This cover closes the upper front of a robot's tower, from the waist to the sloping shoulder. It comes off for service. x runs rearward, z up from the floor.

- Skin to match the covers beside it: front face at x = -150, -153, -168 and -204 for z = 1,028, 1,166, 1,304 and 1,442; half width 279 to 286. The tower is widest at x = 34 to 44.
- Lower edge at z = 935.
- Upper edge on the shoulder plane, z = 1,432 + 0.577x.
- Rear edges meet the side covers on an arc through (28, 935), (22, 1,170) and (-30, 1,460).
- M4 threads behind each flank at (19, 965), (13, 1,167) and (-17, 1,364).
- A 200 mm disc centred at z = 860 reaches up into the front.
- A chin window needs an opening of half width 126 at z = 1,198, 136 at 1,285 and 168 at 1,325, open above.
- Make 60 a year, white.

A large, curved, thin skin at 60 a year suits vacuum forming: one mould, with the edges trimmed afterwards. I use ABS, 3 mm thick when finished, and paint it white.

The whole cover lies in front of the tower's widest line, so both flanks open toward the rear and it leaves the mould without undercuts. The trim follows the given arc at the rear and the 30 degree shoulder at the top.

The chin opening is cut from the front. Its corners are rounded to 14, 60 and 12 mm, since a sharp inner corner in ABS starts cracks. The lower edge gets part of a 202 mm circle, at least 1 mm clear of the disc.

Each flank has three 5 mm holes. The M4 screws have a little play there, because a formed skin varies more than a machined one. They hold the cover from outside, so it comes off without reaching behind it.

CAD program (CadQuery, mm):

```python
"""Upper front cover."""

import math
import cadquery as cq

SIDES = (1, -1)
SHELL = 3
SIDE_R, FRONT_R, REAR_X = 800, 60, 218
TOWER = [  # height, front face, half width, x of the widest line, rear corner radius
    (200, -225, 337, 0, 42), (338, -221, 327, 6, 42), (476, -217, 317, 12, 42), (614, -211, 307, 18, 42),
    (752, -191, 297, 26, 42), (890, -162, 287, 38, 42), (1028, -150, 280, 44, 44), (1166, -153, 279, 42, 48),
    (1304, -168, 282, 36, 50), (1442, -204, 286, 34, 50), (1580, -255, 290, 34, 50)]
WAIST_Z0 = 785
WAIST_Z1 = 935
WAIST_Z = (WAIST_Z0 + WAIST_Z1) / 2
UPPER_SEAM = [(28, WAIST_Z1), (22, 1170), (-30, 1460)]  # an arc through x, z
SEAM_SCREWS = [(19, 965), (13, 1167), (-17, 1364)]  # x, z
SEAM_HOLE = 5
DISC_HOLE = 202
DISC_X = -170
NOTCH = [(126, 1198), (136, 1285), (168, 1325)]  # half width, height
NOTCH_HALF = NOTCH[-1][0]
SHOULDER_Z = 1432
SHOULDER_SLOPE = 30


def slope(degrees):
    return math.tan(math.radians(degrees))


def shoulder(x):
    return SHOULDER_Z + x * slope(SHOULDER_SLOPE)


def plan(z, front, rear, half, widest, front_r, rear_r, inset):
    """A level section: flat front and back, bowed sides, round corners."""
    s = (
        cq.Sketch()
        .push([((front + rear) / 2, 0)])
        .rect(rear - front - 2 * inset, 2 * half + 100)
        .reset()
    )
    for side in SIDES:
        s = s.push([(widest, side * (half - SIDE_R))]).circle(SIDE_R - inset, mode="i").reset().clean()
    s = s.vertices("<X").fillet(front_r - inset).reset()
    s = s.vertices(">X").fillet(rear_r - inset).reset()
    return s.faces().val().outerWire().moved(cq.Location((0, 0, z)))


def tower(inset):
    sections = [plan(z, front, REAR_X, half, widest, FRONT_R, rear_r, inset) for z, front, half, widest, rear_r in TOWER]
    return cq.Workplane(obj=cq.Solid.makeLoft(sections))


def on_tower(skin, x, z):
    """The place where a ray from inside leaves the skin."""
    ray = cq.Edge.makeLine(cq.Vector(x, 0, z), cq.Vector(x, 400, z)).intersect(skin.val())
    point = max((v.Center() for v in ray.Vertices()), key=lambda v: v.y)
    normal = skin.faces(">Y").val().normalAt(point)
    return cq.Plane(origin=point, normal=normal)


def notch():
    """The notch for the chin, seen from the front."""
    half = NOTCH + [(NOTCH_HALF, 1500)]
    body = (
        cq.Workplane("YZ")
        .polyline(half + [(-y, z) for y, z in half[::-1]])
        .close()
        .extrude(-300)
    )
    for (_, height), radius in zip(NOTCH, (14, 60, 12)):
        body = body.edges("|X").filter(lambda e: abs(e.Center().z - height) < 0.01).fillet(radius)
    return body


def disc_notch():
    return cq.Workplane("YZ", origin=(DISC_X, 0, WAIST_Z)).circle(DISC_HOLE / 2).extrude(50, both=True)


def upper_cover_view():
    low = (-310, shoulder(-310))
    return (
        cq.Sketch()
        .arc(*UPPER_SEAM)
        .segment((-300, UPPER_SEAM[-1][1]))
        .segment((-300, WAIST_Z1))
        .close()
        .assemble()
        .reset()
        .polygon([low, (300, shoulder(300)), (-310, shoulder(300)), low], mode="s")
        .reset()
        .clean()
    )


skin = tower(0)
p = (
    cq.Workplane("XZ")
    .placeSketch(upper_cover_view())
    .extrude(400, both=True)
    .intersect(skin)
    .cut(tower(SHELL))
    .cut(notch())
    .cut(disc_notch())
)

for x, z in SEAM_SCREWS:
    hole = cq.Workplane(on_tower(skin, x, z)).workplane(offset=-5).circle(SEAM_HOLE / 2).extrude(6)
    p = p.cut(hole).cut(hole.mirror("XZ"))

result = p
```
